Long plastic shells cover a camera tower, and M4 screws pull them against the slotted aluminium column inside. There is a gap at each screw, so the shell would buckle inward when tightened. Fill that gap.

The datum is the column's flat face. On the screw's axis the shell's inner face is 4.95 mm away, and it slopes by 3° across the column, not along it. The screw runs into a nut in the column's slot, whose mouth is 8.2 mm wide; the slot's middle is 20 mm from the column's edge. Tightening clamps with up to 1 kN.

The shells are PC-ABS and are taken off for service, when nothing loose may drop into the tower. There are eight screws to a robot, so 800 parts a year, all alike.

To keep it from dropping out, the pad is bonded to the shell, so I print it in ABS, which takes the same cement. A washer stack would be cheaper but can't follow the slope.

It is a disc 18 mm in diameter with one face cut at 3°, about 4.9 mm thick in the middle, less a hair for the glue. The flat face meets the column and the sloping one lies fully on the shell. Turned round, the same disc suits the opposite slope.

The diameter comes from the slot: 18 mm leaves almost 5 mm of bearing on each side of the 8.2 mm mouth. That is 112 mm² in all, so 1 kN presses with 9 MPa, which ABS stands. The 5 mm hole passes the M4 screw with room for the bond's tolerance.

The model, in FreeCAD:

```python
"""Tower pad. Fills the room between the drafted shell and the spine."""

from math import cos, radians, tan

import FreeCAD as App
import Part
from FreeCAD import Vector

WALL = 3
GLUE = 0.05
PLAN_DRAFT = 3
TOWER_X0 = 95
SPINE = 80
SPINE_X = 144
SLOT_OFF = 20
SPINE_IN = SPINE_X - SPINE / 2

TOWER_INSIDE = TOWER_X0 + WALL / cos(radians(PLAN_DRAFT)) + SLOT_OFF * tan(radians(PLAN_DRAFT))

high = SPINE_IN - TOWER_INSIDE
part = Part.makeCylinder(9, high + 2)
above = Part.makeBox(30, 30, 10, Vector(-15, -15, high - GLUE))
above.rotate(Vector(0, 0, high - GLUE), Vector(0, 1, 0), PLAN_DRAFT)
part = part.cut(above)
part = part.cut(Part.makeCylinder(2.5, high + 4, Vector(0, 0, -1)))

result = part
Part.show(result)
```
